An electric screwdriver with a round plastic grip, 38 mm in diameter, rides on a slide. The fixed half of its clamp exists; you design the loose half that holds the driver in it.

Take the driver's axis as datum. The fixed half ends in the plane through that axis. Its face is 56 mm wide and 12 mm high, with two M4 threads, 9 mm deep, 23 mm either side of the axis at mid-height. The grip is plain for 4 mm below and 8 mm above the fixed half; beyond that it is fluted or stepped. In front, keep within 35 mm of the axis.

The slide can push with 86 N along the axis, and the driver can kick with 2 N m about it. Neither may shift the grip. The driver is changed from the front with one key. 500 a year.

Slip decides the clamping force. The 2 N m kick is 105 N at the grip's 19 mm radius; together with 86 N of thrust that makes 136 N. At a friction of 0.2 on two sides the cap must press with 136 / 0.4 = 340 N, or 170 N a screw, which M4 gives easily.

The cap is a block of 6061-T6, 12 mm high and 56 wide to match the other half, with a 38 mm saddle. It starts 1 mm in front of the split plane, so the screws squeeze the grip before metal meets metal.

Its front lies 27 mm from the axis, which leaves 8 mm behind the saddle. There the bending stress is 170 × 23 / 128 = 31 MPa. Tighten the screws to 0.5 N m and no more: at 0.2 × 4 mm that gives 625 N each, over three times the need, and 112 MPa. The 3 N m usual for M4 would give 3750 N and 674 MPa, far past the alloy's yield of 276, and could crush the plastic grip. Two 4.5 mm holes run straight through from the front, with counterbores for the heads, so one key does the change. It is milled from plate, and counterbored standing on its edge; at this volume an extrusion die isn't worth having.

The part in build123d (millimetres):

```python
"""Clamp cap. The driver's axis stands at x = 103, y = 0; +x is the front, z runs up along the axis, and the cap's top lies at z = -36."""

import math
from typing import NamedTuple
from build123d import *

PITCH = {2: 0.4, 2.5: 0.45, 3: 0.5, 4: 0.7, 5: 0.8, 6: 1, 8: 1.25, 10: 1, 12: 1, 16: 1.5}  # M10, M12 and M16 are fine threads
CLEAR = {2: 2.4, 2.5: 2.9, 3: 3.4, 4: 4.5, 5: 5.5, 6: 6.6, 8: 9}
HEAD = {2: 3.8, 2.5: 4.5, 3: 5.5, 4: 7, 5: 8.5, 6: 10, 8: 13}  # ISO 4762
DRILL_POINT = 140
BIT_X, GRIP_D = 103, 38
CLAMP_Z, CLAMP_T, CLAMP_W, CLAMP_END, CLAMP_SLIT, CLAMP_SCREWS = -36, 12, 56, 130, 1, (-23, 23)


class Holes(NamedTuple):
    """Like holes, drilled into a face. kind: drill, tap or ream; head: a counterbore (d, depth); sink: a countersink's d."""

    face: Plane
    at: list
    d: float
    depth: float
    kind: str = "drill"
    through: bool = True
    head: tuple = None
    sink: float = 0
    angle: float = DRILL_POINT

    @property
    def drill(self):
        return round(self.d - {"drill": 0, "ream": 0.1, "tap": PITCH.get(self.d)}[self.kind], 2)

    @property
    def drill_depth(self):
        return self.depth + (0 if self.through else {"drill": 0, "ream": 1, "tap": 3 * PITCH.get(self.d, 0)}[self.kind])

    @property
    def point(self):
        return self.drill / 2 / math.tan(math.radians(self.angle / 2))


def level(z, way=1):
    """A face at height z that looks up, or down (its y then runs backward)."""
    return Plane((0, 0, z), (1, 0, 0), (0, 0, way))


def upright(x, way=1):
    """A face at x that looks along +x (its points are y, z) or along -x (-y, z)."""
    return Plane((x, 0, 0), (0, way, 0), (way, 0, 0))


def grid(xs, ys):
    return [(x, y) for x in xs for y in ys]


def sunk(m):
    """Counterbore for a socket cap screw."""
    return HEAD[m] + 0.5, m + 0.2


def corners(points):
    """For each corner (x, y, radius) of a closed outline: where its arc starts, its middle, and where it ends."""
    found = []
    for before, here, after in zip([points[-1], *points], points, [*points[1:], points[0]]):
        p, r = Vector(here[:2]), here[2] if len(here) > 2 else 0
        if not r:
            found.append((p, p, p))
            continue
        u, v = (Vector(before[:2]) - p).normalized(), (Vector(after[:2]) - p).normalized()
        half = math.acos(u.dot(v)) / 2
        found.append((p + u * r / math.tan(half), p + (u + v).normalized() * (r / math.sin(half) - r), p + v * r / math.tan(half)))
    return found


def outline(points, plane=Plane.XY):
    """A sketch from corners (x, y) or (x, y, radius)."""
    arcs = corners(points)
    with BuildSketch(plane) as sketch:
        with BuildLine():
            for (start, middle, end), following in zip(arcs, [*arcs[1:], arcs[0]]):
                if start != end:
                    ThreePointArc(start, middle, end)
                if end != following[0]:
                    Line(end, following[0])
        make_face()
    return sketch.sketch


def chamfered(points):
    """A half section (r, z) or (r, z, chamfer), with its chamfers drawn out."""
    found = []
    for before, here, after in zip([points[-1], *points], points, [*points[1:], points[0]]):
        p = Vector(here[:2])
        ends = [p + (Vector(q[:2]) - p).normalized() * here[2] for q in (before, after)] if len(here) > 2 else [p]
        found += [(q.X, q.Y) for q in ends]
    return found


def section(points):
    """The sketch of a half section, to be revolved about z."""
    return outline(chamfered(points), Plane.XZ)


def disc(d, z0, z1, mode=Mode.ADD):
    with Locations((0, 0, (z0 + z1) / 2)):
        Cylinder(d / 2, abs(z1 - z0), mode=mode)


def drill(*groups):
    """Cuts groups of holes into the piece that is being built."""
    for h in groups:
        side = [(h.sink / 2, 0), (h.d / 2, (h.d - h.sink) / 2)] if h.sink else [(h.d / 2, 0)]
        if h.head:
            side = [(h.head[0] / 2, 0), (h.head[0] / 2, -h.head[1]), (h.d / 2, -h.head[1])]
        side.append((h.d / 2, -h.depth))
        if h.drill_depth > h.depth:
            side += [(h.drill / 2, -h.depth), (h.drill / 2, -h.drill_depth)]
        tip = (0, -h.depth if h.through else -h.drill_depth - h.point)
        cutter = Solid.revolve(section([(0, 0), *side, tip]).face(), 360, Axis.Z)
        with Locations(*[h.face.location * Pos(*p) for p in h.at]):
            add(cutter, mode=Mode.SUBTRACT)


PINCH_SCREWS = grid(CLAMP_SCREWS, [CLAMP_Z - CLAMP_T / 2])


def clamp_cap_outline():
    return [(BIT_X + CLAMP_SLIT, -CLAMP_W / 2), (CLAMP_END, -CLAMP_W / 2, 1), (CLAMP_END, CLAMP_W / 2, 1), (BIT_X + CLAMP_SLIT, CLAMP_W / 2)]


def clamp_cap_holes():
    return Holes(upright(CLAMP_END), PINCH_SCREWS, CLEAR[4], CLAMP_END - BIT_X, head=sunk(4))


with BuildPart() as cap:
    extrude(outline(clamp_cap_outline(), level(CLAMP_Z)), CLAMP_T, dir=(0, 0, -1))
    with Locations((BIT_X, 0)):
        disc(GRIP_D, CLAMP_Z - CLAMP_T, CLAMP_Z, Mode.SUBTRACT)
    drill(clamp_cap_holes())

result = cap.part
```
